At the lower end of a small oil damper, a bush has to steer the rod and shut the seal in. Its datum is the face toward the seal.

It sits in an aluminium body: a bore of 7 mm H7, 3 mm deep, ending at a shoulder 6 mm inside. Nothing else may hold it, as there's no room for a thread or ring. The rod is ground to 2.98 mm and is already in place when the guide is pushed on. Behind the guide lies an O-ring, 3 x 1.5 mm, in silicone oil.

On a fast rebound the oil pushes outward with an estimated 20 N. At the end of the stroke a plastic hub, 5.8 mm across, strikes the outer face. The rod slides 15 mm. Yearly need: 30,000.

Brass runs well against a ground steel rod and turns quickly from bar. Seat and bore are cut in one chucking, since any runout between them would press the rod to one side of its seal.

The press fit has to hold against the oil, so the outside is made to s8, at most 7.045 mm in the 7 mm H7 bore. That is tight at both ends of the tolerances. How well the loosest pair holds is to be tested. Blows from the hub push the other way, onto the body's shoulder.

The guide is 3 mm long and fills its seat, flush with the body's end. The bore is 3.02 mm before pressing in, 0.04 mm over the rod, as the press fit narrows it slightly. Both the outside and the bore have a 0.3 mm chamfer at the seal's end, because that end meets body and rod first.

CAD program (FreeCAD, mm):

```python
"""Rod guide."""

import FreeCAD as App
import Part
from FreeCAD import Vector

EDGE = 0.3  # chamfers and lead-ins of turned pieces
ROD_D = 3
GUIDE_D, GUIDE_L = 7, 3
GUIDE_PRESS = GUIDE_D + 0.045
GUIDE_BORE = ROD_D + 0.02

# half section in the XZ plane, turned about Z
profile = Part.makePolygon([
    Vector(GUIDE_BORE / 2 + EDGE, 0, 0),
    Vector(GUIDE_PRESS / 2 - EDGE, 0, 0),
    Vector(GUIDE_PRESS / 2, 0, EDGE),
    Vector(GUIDE_PRESS / 2, 0, GUIDE_L),
    Vector(GUIDE_BORE / 2, 0, GUIDE_L),
    Vector(GUIDE_BORE / 2, 0, EDGE),
    Vector(GUIDE_BORE / 2 + EDGE, 0, 0),
])
guide = Part.Face(profile).revolve(Vector(0, 0, 0), Vector(0, 0, 1), 360)

result = guide
Part.show(result)
```
